The battery of a toy quadcopter slides lengthwise into an open-ended bay and has no latch. One part in the bay's roof must keep it there.

- Pocket for the part: 17.6 mm across the craft, 7.2 mm along it and 2.7 mm deep, open downward. No glue.
- Pack: 17 mm wide, 4.7 g, lying on two fixed plastic straps. With a 7 mm pack, its top is 3.7 mm below the pocket's roof.
- Packs vary from 6.7 to 7.7 mm thick.
- Hold the pack in a 100 g crash, which pulls with 4.6 N along the bay.
- The user pushes the pack in and pulls it out by hand, many times.
- 200,000 a year, at very low cost.

Friction can do the holding if something soft presses the pack on its straps over the whole 1 mm range of thickness. Closed-cell EVA foam does, at about 0.12 MPa when squeezed by 30 %.

I make the pad 5.2 mm high. A 7 mm pack squeezes it by 1.5 mm, or 29 %; the extremes squeeze it by 1.2 and 2.2 mm. The flat underside, 18 x 3.4 mm, gives 7 N, and the bevels bring that to about 10 N. With friction of 0.4 above and below the pack, it holds about 8 N. I estimate 6 N on the thinnest pack, still above 4.6 N, to be tested.

In plan it is 18 x 7.6 mm, 0.4 mm over the pocket each way, so it stays in without glue. Bevels of 2.1 x 1.7 mm on both lower edges lead the pack in, and the pad fits either way round. The section is constant, so it is simply cut to length from bevelled strip.

CAD program (CadQuery, mm):

```python
"""Battery pad."""

import cadquery as cq

FOAM_SIZE, FOAM_BEVEL = (18, 7.6, 5.2), (2.1, 1.7)  # across the craft, along it and high; the bevels lead the pack in


def both_sides(points):
    """A half outline from the middle round to the middle, and its mirror image."""
    return [*points, *[(-x, y) for x, y in reversed(points) if x]]


def foam_section():
    """The pad's outline along the craft, about the middle of its back."""
    (_, width, height), (run, rise) = FOAM_SIZE, FOAM_BEVEL
    return both_sides([(width / 2 - run, -height), (width / 2, rise - height), (width / 2, 0)])


pad = cq.Workplane("YZ").polyline(foam_section()).close().extrude(FOAM_SIZE[0] / 2, both=True)

result = pad
```
